- Job: carries the torque into the last stage of a robot vacuum's wheel drive, turning on a fixed 2 mm steel pin.
- Datum: the gearbox's z = 0, with z along the pin.
- Input: acetal pinion, 13 teeth, module 0.6, shift +0.3, 15 mm away, free teeth from z 10.6 to 15.2; reduction about 2.8:1.
- Output: acetal wheel, 26 teeth, module 0.8, no shift, 14.7 mm away, z 3 to 10.6; reduction 2.6:1.
- Thrust faces of the housing at z 3.05 and 15.05.
- 0.26 N m at stall in either direction; about 205 rpm in normal running.
- Greased once, for three years' use.
- Yearly need 200,000.

The ratios call for a 37-tooth wheel of module 0.6 and a 10-tooth pinion of module 0.8. The pinion is the hard part: it has few teeth and carries the full torque. At stall they see 0.26 / 0.004 = 65 N, friction included. I use nylon with 30% glass, which is stiffer than the acetal it meets on both sides.

A shift of +0.4 thickens the pinion's roots and removes nearly all undercut. Its teeth start at z 3.2 and mesh over 7.4 mm. Where they meet the wheel, a shroud of 5.4 mm radius fills the inner part of the recess and backs their ends.

The wheel lies at z 11.1 to 14.9, 0.5 mm past the output wheel's face. Its web is 1.6 mm, with three gates sunk in the recess on the outer face.

A 2.05 mm bore runs through the full 11.7 mm, which keeps the gear from tilting under two loads at different heights.

CAD program (CadQuery, mm):

```python
"""Third gear."""

import math
import cadquery as cq


def polar(radius, angle):
    return radius * math.cos(math.radians(angle)), radius * math.sin(math.radians(angle))


def lean(height, angle):
    """How far a drafted wall moves over its height."""
    return height * math.tan(math.radians(angle))


DRAFT = 1
LEAD_IN = 0.3
CORNER_R = 0.6
STAGES = [(0.5, (12, 0.3), (38, -0.3)), (0.5, (14, 0.3), (37, -0.3)), (0.6, (13, 0.3), (37, -0.3)), (0.8, (10, 0.4), (26, 0))]
PRESSURE_ANGLE, BACKLASH, DEDENDUM, TIP_ROOM, ROOT_FILLET, GEAR_RIM = 20, 0.14, 1.25, 0.25, 0.38, 2.6  # the last four in modules
CENTRES = [12.5, 12.75, 15, 14.7]  # distance from each wheel to its pinion
WHEEL_LEVELS = [(3.8, 6.8), (7.3, 10.6), (11.1, 14.9), (3, 10.6)]
PINION_ENDS = [11.5, 15.2, 3.2]  # free ends of the compound gears' pinions
GEAR_WEBS, GEAR_HUBS_R, RECESS_DRAFT = [1.6, 1.6, 1.6, 2], [3.6, 3.6, 3.6, 5.3], 4
GATE_D, GATES, GATE_SIDES = 1, 3, [-1, -1, 1, -1]
GEAR_BORE = 2.05
PINION, WHEEL = 1, 2  # places in a stage


def root_radius(stage, gear):
    teeth, shift = STAGES[stage][gear]
    return STAGES[stage][0] * (teeth / 2 - DEDENDUM + shift)


def tip_radius(stage, gear):
    return CENTRES[stage] - root_radius(stage, PINION if gear == WHEEL else WHEEL) - TIP_ROOM * STAGES[stage][0]


def toothing(stage, gear, z):
    """An involute spur gear's outline with filleted roots, and a tooth on +x."""
    module, (teeth, shift), angle = STAGES[stage][0], STAGES[stage][gear], math.radians(PRESSURE_ANGLE)
    pitch, root, tip, blend = module * teeth / 2, root_radius(stage, gear), tip_radius(stage, gear), ROOT_FILLET * module
    base = pitch * math.cos(angle)
    involute = lambda a: math.tan(a) - a
    thick = module * (math.pi / 2 + 2 * shift * math.tan(angle)) - BACKLASH / 2
    half = lambda r: math.degrees(thick / (2 * pitch) + involute(angle) - involute(math.acos(min(base / r, 1))))

    # The fillet leaves the flank at the radius form, on the involute or on the radial line under it, and meets the root circle at the angle foot
    if root + blend > math.hypot(base, blend):
        form, foot = math.hypot(base, math.sqrt((root + blend) ** 2 - base ** 2) - blend), half(root + blend) + math.degrees(blend / base)
    else:
        form, foot = math.sqrt((root + blend) ** 2 - blend ** 2), half(base) + math.degrees(math.asin(blend / (root + blend)))
    radii = [form + (tip - form) * k / 5 for k in range(6)]
    outline = cq.Workplane("XY", origin=(0, 0, z)).moveTo(*polar(root, -foot))
    for k in range(teeth):
        mid = 360 * k / teeth
        rising = [polar(r, mid - half(r)) for r in radii]
        falling = [polar(r, mid + half(r)) for r in reversed(radii)]
        outline = (
            outline.radiusArc(rising[0], blend)
            .spline(rising[1:], includeCurrent=True)
            .threePointArc(polar(tip, mid), falling[0])
            .spline(falling[1:], includeCurrent=True)
            .radiusArc(polar(root, mid + foot), blend)
            .threePointArc(polar(root, mid + 180 / teeth), polar(root, mid + 360 / teeth - foot))
        )
    return outline.close()


def wheel_recess(stage):
    """Inner radius, outer radius and depth of the recess in each face of a wheel."""
    foot, top = WHEEL_LEVELS[stage]
    return GEAR_HUBS_R[stage], root_radius(stage, WHEEL) - GEAR_RIM * STAGES[stage][0], (top - foot - GEAR_WEBS[stage]) / 2


def gear_wheel(stage):
    """The large wheel of a stage, cored on both sides to a web."""
    (foot, top), (hub, rim, depth) = WHEEL_LEVELS[stage], wheel_recess(stage)
    wheel = toothing(stage, WHEEL, foot).extrude(top - foot)
    slope = lean(depth, RECESS_DRAFT)
    for face, floor, corners in ((foot, foot + depth, ">Y"), (top, top - depth, "<Y")):
        profile = (
            cq.Sketch()
            .polygon([(hub, face), (rim, face), (rim - slope, floor), (hub + slope, floor), (hub, face)])
            .vertices(corners)
            .fillet(CORNER_R / 2)
        )
        wheel = wheel.cut(cq.Workplane("XZ").placeSketch(profile).revolve(360, (0, 0, 0), (0, 1, 0)))
    return wheel


stage = 2

foot, top = WHEEL_LEVELS[stage]
middle = (foot + top) / 2
end = PINION_ENDS[stage]

gear = gear_wheel(stage).union(toothing(stage + 1, PINION, end).extrude(middle - end))

# a shroud backs the teeth of the last pinion
shroud_r = tip_radius(3, PINION) + LEAD_IN
shroud = cq.Solid.makeCone(shroud_r - lean(middle - foot, DRAFT), shroud_r, middle - foot, cq.Vector(0, 0, foot))
gear = gear.union(cq.Workplane(obj=shroud))

# a compound gear is gated in its sunk web, clear of the thrust faces
hub, rim, _ = wheel_recess(stage)
gates = (
    cq.Workplane("XY", origin=(0, 0, middle))
    .polarArray((hub + rim) / 2, 0, 360, GATES)
    .circle(GATE_D / 2)
    .extrude(WHEEL_LEVELS[stage][GATE_SIDES[stage] > 0] - middle)
)
gear = gear.union(gates)

# a straight bore with a chamfer at each mouth
bore_r = GEAR_BORE / 2
bore = (
    cq.Workplane("XZ")
    .polyline([
        (0, end),
        (bore_r + LEAD_IN, end),
        (bore_r, end + LEAD_IN),
        (bore_r, top - LEAD_IN),
        (bore_r + LEAD_IN, top),
        (0, top),
    ])
    .close()
    .revolve(360, (0, 0, 0), (0, 1, 0))
)

result = gear.cut(bore)
```
